A hollow strut joins the grip tube of a hand-worn toy to the deck above it. Its outer half exists; the half next to the hand is needed. From the tube's middle, x runs outward, y rearward and z up, in mm.

- The outer half is open on the plane x = 63.5. It has bosses for 2.6 × 8 mm tapping screws at (y, z) = (23, 42) and (17, 24). Their heads go on the hand's side.
- The tube's seat is at z = 16, from y = −4 to 25. The deck's underside is at z = 53. The deck is hollow and open below, and its top skin lies from z = 65.4 to 67. The skin has a slot over x 62 to 68.7 and y −2 to 11.
- A tie bar seats at x = 65.5 and is screwed on from outside at (51, 45.8). Its screw, of the same kind, enters by 6.4 mm.
- The hand needs all the space inside x = 55, with nothing to scratch it.
- The strut carries 40 N fore and aft, and 2.5 N·m at the deck.
- Make 60,000 a year.

This half completes a box section, so it follows the outer half's outline and meets it on x = 63.5. It is an ABS moulding, 5.5 mm deep, with a 1.6 mm face and a rim of about 1.6 mm. The rims of the two halves, far apart in y, carry the bending.

The hand's side must be smooth. Left square, the edges round its face, its wells and the tie bar's plate could scratch, so they are rounded by 0.5 mm. So is the mouth of the tie bar's screw hole, which opens on this side too. Both screws sit in wells 3.9 mm deep, and their 2.2 mm heads stay below the face. The seat under each head is 1.6 mm thick, which leaves 6.4 mm of thread for the outer half.

The tie bar pulls on a post 5.8 mm thick, which stands 2 mm past the joint to reach x = 65.5. A plate 2.9 mm thick backs it. The screw's tip ends 1 mm short of the hand's side.

A thin tongue on top enters the deck's slot with 0.6 mm of play at each end, and places the strut before it is screwed.

The model, in build123d:

```python
"""Left strut lid."""

import math
from build123d import *
from build123d import draft as draft_faces

WALL = 1.6
RIB = 1.2
DRAFT, LEAST_DRAFT, PIN_DRAFT = 1.0, 0.7, 0.55
REACH = 120  # length of cutters that run out of a piece
HAND_EDGE = 0.5  # rounding of the edges on the hand's side
PILOT_D, PILOT_DEPTH, CLEAR_D, BOSS_D, WELL_D, SEAT = 2.1, 7.1, 2.9, 5.4, 5.4, 1.6
DECK_LOW, DECK_TOP = 53, 67
DECK_SLOT = (62, 68.7, -2, 11)
STRUT_IN = 58
STRUT_SEAM = 63.5
STRUT_FOOT = 16
STRUT_SHOE = [(-8, DECK_LOW), (20, DECK_LOW), (20, 50.2), (-5.5, 50.2)]
STRUT_SIDE = [(8, DECK_LOW), (24, DECK_LOW), (36, 46.5), (45, 45.5), (46.5, 41.6), (56, 41.6), (56, 35), (49, 27), (39, 27), (27, STRUT_FOOT),
    (-4, STRUT_FOOT), (13, 42)]
STRUT_SCREWS = [(23, 42), (17, 24)]
STAY_FOOT = (51, 45.8)
STAY_SEAT = 65.5
TOP = Plane.XY
SIDE = Plane.YZ


def bearing(a, b):
    return math.degrees(math.atan2(b[1] - a[1], b[0] - a[0]))


def box(u0, u1, v0, v1, r=0):
    return [(u0, v0, r), (u1, v0, r), (u1, v1, r), (u0, v1, r)]


def beside(before, at, after, by):
    """The mitre point at a corner of a line that runs `by` to the left."""
    a, b = math.radians(bearing(before or at, at if before else after)), math.radians(bearing(at if after else before, after or at))
    k = by / (1 + math.cos(a - b))
    return at[0] - k * (math.sin(a) + math.sin(b)), at[1] + k * (math.cos(a) + math.cos(b))


def inset(points, by):
    corners = list(zip(points[-1:] + points[:-1], points, points[1:] + points[:1]))
    way = math.copysign(1, sum(a[0] * b[1] - a[1] * b[0] for a, b, _ in corners))
    bulge = lambda a, b, c: math.copysign(1, way * math.sin(math.radians(bearing(b, c) - bearing(a, b))))
    return [(*beside(a, b, c, by * way), max(b[2] - by * bulge(a, b, c), 0) if b[2:] and b[2] else 0) for a, b, c in corners]


def sketch(points, on=TOP, level=0):
    """A face through corners (u, v) or (u, v, radius)."""
    at, runs = [on.from_local_coords((p[0], p[1], level)) for p in points], []
    for k, p in enumerate(points):
        r, back, ahead = p[2] if p[2:] else 0, (at[k - 1] - at[k]).normalized(), (at[(k + 1) % len(at)] - at[k]).normalized()
        half = math.radians(back.get_angle(ahead)) / 2
        runs.append([at[k] + back * (r / math.tan(half)), at[k] + (back + ahead).normalized() * (r / math.sin(half) - r),
                at[k] + ahead * (r / math.tan(half))] if r else [at[k]])
    edges = []
    for run, following in zip(runs, runs[1:] + runs[:1]):
        edges += [Edge.make_three_point_arc(*run)] if run[1:] else []
        edges += [Edge.make_line(run[-1], following[0])] if (run[-1] - following[0]).length > 1e-6 else []
    return Face(Wire(edges))


def prism(points, start, end, on=TOP, draft=DRAFT, edge=0):
    """The outline at height start, extruded to end and narrowing by the draft; edge rounds that end."""
    way = on.z_dir * math.copysign(1, end - start)
    with BuildPart() as feature:
        extrude(sketch(points, on, start), abs(end - start), dir=way, clean=False)
        if draft:
            draft_faces([f for f in feature.faces() if abs(f.normal_at().dot(way)) < 0.5], Plane(on.origin + on.z_dir * start, z_dir=way), draft)
        if edge:
            fillet(feature.faces().sort_by(Axis(on.origin, way))[-1].edges(), edge)
    return feature.solid()


def bar(points, start=-REACH, end=REACH, on=SIDE):
    return prism(points, start, end, on, 0)


def post(at, d, start, end, on=TOP, draft=DRAFT):
    """A round boss or hole, d across at start and narrowing toward end."""
    plane = Plane(on.from_local_coords((*at, start)), x_dir=on.x_dir + on.y_dir * 0.3, z_dir=on.z_dir * math.copysign(1, end - start))
    length = abs(end - start)
    return Solid.make_cone(d / 2, d / 2 - length * math.tan(math.radians(draft)), length, plane) if draft else Solid.make_cylinder(d / 2, length,
        plane)


def rod(at, d, start, end, on=TOP):
    return post(at, d, start, end, on, 0)


def one(shape):
    return Compound([s for part in (shape if isinstance(shape, list) else [shape]) for s in part.solids()])


def less(solid, *others):
    return one(solid.cut(*others))


def pad(*solids):
    add(list(solids))


def cut(*solids):
    add(list(solids), mode=Mode.SUBTRACT)


def screw_boss(at, well, top, on=TOP, face=0):
    """The boss of a half shell that parts at face and reaches up to top; well: the half that takes the screw's head."""
    way = math.copysign(1, top - face)
    return post(at, WELL_D + 2 * RIB if well else BOSS_D, face - way * 2, top, on, -LEAST_DRAFT)


def pilot(at, face, end, on=TOP):
    """The hole in which a screw cuts its thread."""
    return post(at, PILOT_D + 0.06, face - math.copysign(0.5, end - face), end, on, PIN_DRAFT)


def screw_holes(at, well, top, on=TOP, face=0, depth=PILOT_DEPTH):
    way = math.copysign(1, top - face)
    if well:
        return [post(at, WELL_D, face + way * SEAT, top, on, -LEAST_DRAFT), rod(at, CLEAR_D, face - way, face + way * 2, on)]
    return [pilot(at, face, face + way * depth, on)]


def strut_tongue(start, end):
    return bar(box(DECK_SLOT[2] + 0.6, DECK_SLOT[3] - 0.6, DECK_LOW - 1, DECK_TOP - 0.3), start, end)


side = 1

# side and shoe in one outline, so that one rounding runs round both; the ear's foot is sunk in the face, and leaves no groove there
outline = [STRUT_SHOE[0], *STRUT_SIDE[1:], (9.27, 50.2), STRUT_SHOE[3]]
ear = [(42, 40), (55.2, 40), (55, 49, 3), (44, 49, 2)]
with BuildPart() as strut:
    pad(prism(outline, STRUT_SEAM, STRUT_IN, SIDE, edge=HAND_EDGE),
        prism(ear, STRUT_IN + 3, STRUT_IN + 0.1, SIDE, edge=HAND_EDGE),
        post(STAY_FOOT, BOSS_D + 0.4, STRUT_IN + 3, STAY_SEAT, SIDE),
        strut_tongue(DECK_SLOT[0] + 0.3, STRUT_SEAM))
    cut(less(prism(inset(STRUT_SIDE, WALL), STRUT_SEAM + 1, STRUT_IN + WALL, SIDE),
            *(screw_boss(p, True, STRUT_IN, SIDE, STRUT_SEAM) for p in STRUT_SCREWS)),
        *(h for p in STRUT_SCREWS for h in screw_holes(p, True, STRUT_IN - 1, SIDE, STRUT_SEAM)),
        pilot(STAY_FOOT, STAY_SEAT, STRUT_IN - 1, SIDE))
    # the mouths of the two wells and of the tie bar's screw hole
    hand_faces = [f for f in strut.faces().filter_by(Axis.X) if f.center().X < STRUT_IN + 0.2]
    fillet([e for f in hand_faces for w in f.inner_wires() for e in w.edges()], HAND_EDGE)
    if side < 0:
        mirror(about=SIDE, mode=Mode.REPLACE)

result = strut.part
```
